- Holds the sensor that reports overtravel of a swinging lever.
- Datum: the lever's axis, and the front face of the fixed carrier.
- Sensor: M8 × 1, 40 long, pointing up at the axis from below, 36 mm in front of the carrier's face. Its tip is to stand 53.2 from the axis. Two nuts, 13 across flats and 4 thick, hold it.
- Carrier: two M5 threads, 76 below the axis and 26 apart.
- The lever's cam turns at 52 mm radius.
- Quantity: 300 a year.
- The switching angle must be made equal at both ends of travel, on the assembled unit.
- Load: the sensor's 12 g and a cable's pull.

Hardly any force acts, so adjustment and access shape this piece. It is a 2 mm DC01 angle, laser-cut and bent once, then zinc-plated.

The upright stands 62 mm from the axis. That leaves room for one sensor nut between it and the cam; the second nut sits behind. Turning the two nuts sets the sensing gap. The sensor passes through an 8.5 mm hole, 36 mm up.

The foot points away from the axis, which puts its screws in the open, one on each side of the sensor, where a key reaches them from the front. Its holes are slots with 1.5 mm of travel either way. At the cam's 52 mm radius this shifts the switching point by about 1.7°, enough to even out both ends. The foot is 42 mm wide, and the free corners are rounded.

The part in CadQuery (millimetres):

```python
"""Switch bracket. The lever's axis is z, x points up, and the carrier's front face is z = 0."""

import cadquery as cq

CLEAR = {2.5: 2.9, 3: 3.4, 4: 4.5, 5: 5.5, 6: 6.6, 8: 9, 10: 11}
LEVER_IN = 110
LEVER_OUT = 146
LEVER_MID = (LEVER_IN + LEVER_OUT) / 2
CARRIER_FACE = 92
SWITCH_D = 8
BRACKET_AT, BRACKET_END, BRACKET_W, BRACKET_H, BRACKET_SCREW_AT, BRACKET_SCREW_PITCH = 62, 84, 42, 48, 76, 26
BRACKET_SLOT = 3  # sideways, to make the switching angle the same at both ends
SHEET, BEND_R = 2, 2

BRACKET_HOLES = [(-BRACKET_SCREW_AT, side * BRACKET_SCREW_PITCH / 2) for side in (-1, 1)]


def bracket_slots():
    return (
        cq.Workplane("XY")
        .pushPoints(BRACKET_HOLES)
        .slot2D(BRACKET_SLOT + CLEAR[5], CLEAR[5], 90)
        .extrude(SHEET)
    )


def angle_bracket(heel, length, high, wide):
    """Bent from sheet. Its foot lies on z = 0, from the heel toward -x."""
    bend = SHEET + BEND_R
    return (
        cq.Workplane("XZ")
        .moveTo(heel - length, 0)
        .lineTo(heel - bend, 0)
        .tangentArcPoint((heel, bend), relative=False)
        .lineTo(heel, high)
        .lineTo(heel - SHEET, high)
        .lineTo(heel - SHEET, bend)
        .tangentArcPoint((heel - bend, SHEET), relative=False)
        .lineTo(heel - length, SHEET)
        .close()
        .extrude(wide / 2, both=True)
        .edges("(|Z and <X) or (|X and >Z)")
        .fillet(BEND_R)
    )


switch_hole = (
    cq.Workplane("YZ", origin=(-BRACKET_AT, 0, LEVER_MID - CARRIER_FACE))
    .circle(SWITCH_D / 2 + 0.25)
    .extrude(2 * SHEET, both=True)
)

result = (
    angle_bracket(-BRACKET_AT, BRACKET_END - BRACKET_AT, BRACKET_H, BRACKET_W)
    .cut(bracket_slots())
    .cut(switch_hole)
)
```
